A furnace lid swings open past balance and comes to rest on two brackets behind the cabinet. Design the bracket; 600 a year are needed.
- It stands out from a vertical, 1.5 mm painted steel wall, which has a 30 mm wide rib behind it on the bracket's centre line.
- It carries a rubber buffer of 20 mm diameter on a level seat. The buffer's M4 screw is 42 mm from the wall, and its nut must be reachable from below.
- Someone pushing the open lid with 100 N loads each buffer with about 450 N downward, 47 mm from the wall.
- Sideways from the centre line, a hinge begins at 23 mm and the cabinet ends at 25 mm.

The load bends the bracket at the wall with 450 N × 47 mm = 21 N·m. A flat strip 27 mm wide and 1.5 mm thick has a section modulus of only 10 mm³ and would fold. The same 1.5 mm DC01 sheet, laser cut and folded into a channel with 22 mm flanges, has about 350 mm³, so the stress is near 60 MPa.

The channel is 27 mm wide, so both flanges land on the 30 mm rib when it is welded on, and hinge and cabinet edge stay clear. It is 55 mm long, enough to carry the whole buffer. The flanges keep their full depth for the first 10 mm, then taper to 10 mm at the tip, where there is little bending. The open underside leaves room for the nut below the 4.5 mm hole.

The part in CadQuery (millimetres):

```python
"""Lid stop."""

import cadquery as cq

CLEAR = {3: 3.4, 4: 4.5, 5: 5.5}
SHEET = 1.5
STOP_W = 27
STOP_L, STOP_H, STOP_TIP = 55, 22, 10
BUFFER_Y = 42


def block(width, height, top, radius):
    """A block along the stop, with its two long upper edges rounded."""
    return (
        cq.Workplane("XY", origin=(0, 0, top - height))
        .box(width, STOP_L, height, centered=(True, False, False))
        .edges("|Y and >Z")
        .fillet(radius)
    )


# The folded sheet
channel = block(STOP_W, STOP_H, 0, 2 * SHEET).cut(
    block(STOP_W - 2 * SHEET, STOP_H - SHEET, -SHEET, SHEET)
)

# The slope under both flanges
slope = (
    cq.Workplane("YZ")
    .polyline([(STOP_TIP, -STOP_H), (STOP_L, -STOP_H), (STOP_L, -STOP_TIP)])
    .close()
    .extrude(STOP_W, both=True)
)

# The hole for the buffer
buffer_hole = (
    cq.Workplane("XY", origin=(0, BUFFER_Y, 0))
    .circle(CLEAR[4] / 2)
    .extrude(2 * SHEET, both=True)
)

result = channel.cut(slope).cut(buffer_hole)
```
